Fingers must be kept out of a 40 mm fan that blows toward the user. Two concentric wire rings do most of this. They need carriers that hold them to the fan's screws, two identical ones per fan.

- Fan screws: 3.9 diameter, heads 7.4, on a square of 32 mm around the axis. Each carrier serves two neighbouring screws.
- Rings: 1.2 mm wire, centre-line radii 15 and 10.7 mm, lying directly in front of the carriers. Both rings are joined to both carriers.
- Air leaves between radii 10.5 and 19 mm and should be blocked as little as possible.
- Load: only a finger resting on the guard.
- Indoors; no rust on show.
- 1,000,000 carriers a year.

Wire of the same 1.2 mm as the rings welds to them with even heat, so the leg is bent from cold-heading steel C10C and nickel plated after welding.

- It is a vee. Two straight arms run out at 45° toward neighbouring screws and cross both rings at right angles, which gives four clean points for resistance welding. Only two thin arms per leg stand in the air.
- The arms meet in a 6 mm bend near the axis, in front of the hub, so no loose end lies there.
- Each arm ends in an eye with a 2.7 mm centre-line radius. Its bore is 4.2, which passes the 3.9 screw, and its outside is 6.6, which the 7.4 head covers fully.
- A neck of 1.8 mm radius brings the eye's centre onto the arm's line, 22.6 from the axis.

The model, in FreeCAD:

```python
"""Guard leg."""

import math

import FreeCAD as App
import Part
from FreeCAD import Vector

FAN_PITCH = 32
WIRE = 1.2
EYE = 2.7
NECK = 1.8
VEE = 6
EYE_SWEEP = 296
NECK_SWEEP = math.degrees(math.acos(NECK / (NECK + EYE)))
SPOKE = FAN_PITCH / math.sqrt(2) - VEE - (NECK + EYE) * math.sin(math.radians(NECK_SWEEP))


def polar(center, radius, angle):
    """The point at an angle in degrees on a circle."""
    a = math.radians(angle)
    return center + Vector(radius * math.cos(a), radius * math.sin(a), 0)


def guard_path():
    """Half a leg, from the middle of its vee to the tip of its eye; the fan's axis is z."""
    vee = Vector(VEE * math.sqrt(2), 0, 0)
    eye = Vector(FAN_PITCH / 2, FAN_PITCH / 2, 0)
    eye_start = 315 - NECK_SWEEP
    neck = polar(eye, NECK + EYE, eye_start)

    vee_start = Vector(VEE * (math.sqrt(2) - 1), 0, 0)
    spoke_start = polar(vee, VEE, 135)
    spoke_end = polar(spoke_start, SPOKE, 45)
    neck_end = polar(neck, NECK, 135 - NECK_SWEEP)
    eye_end = polar(eye, EYE, eye_start + EYE_SWEEP)
    return Part.Wire([
        Part.Arc(vee_start, polar(vee, VEE, 157.5), spoke_start).toShape(),
        Part.LineSegment(spoke_start, spoke_end).toShape(),
        Part.Arc(spoke_end, polar(neck, NECK, 135 - NECK_SWEEP / 2), neck_end).toShape(),
        Part.Arc(neck_end, polar(eye, EYE, eye_start + EYE_SWEEP / 2), eye_end).toShape(),
    ])


path = guard_path()
profile = Part.Wire(
    Part.makeCircle(WIRE / 2, Vector(VEE * (math.sqrt(2) - 1), 0, 0), Vector(0, -1, 0))
)
half = path.makePipeShell([profile], True, False)
leg = half.fuse(half.mirror(Vector(0, 0, 0), Vector(0, 1, 0)))

result = leg
Part.show(result)
```
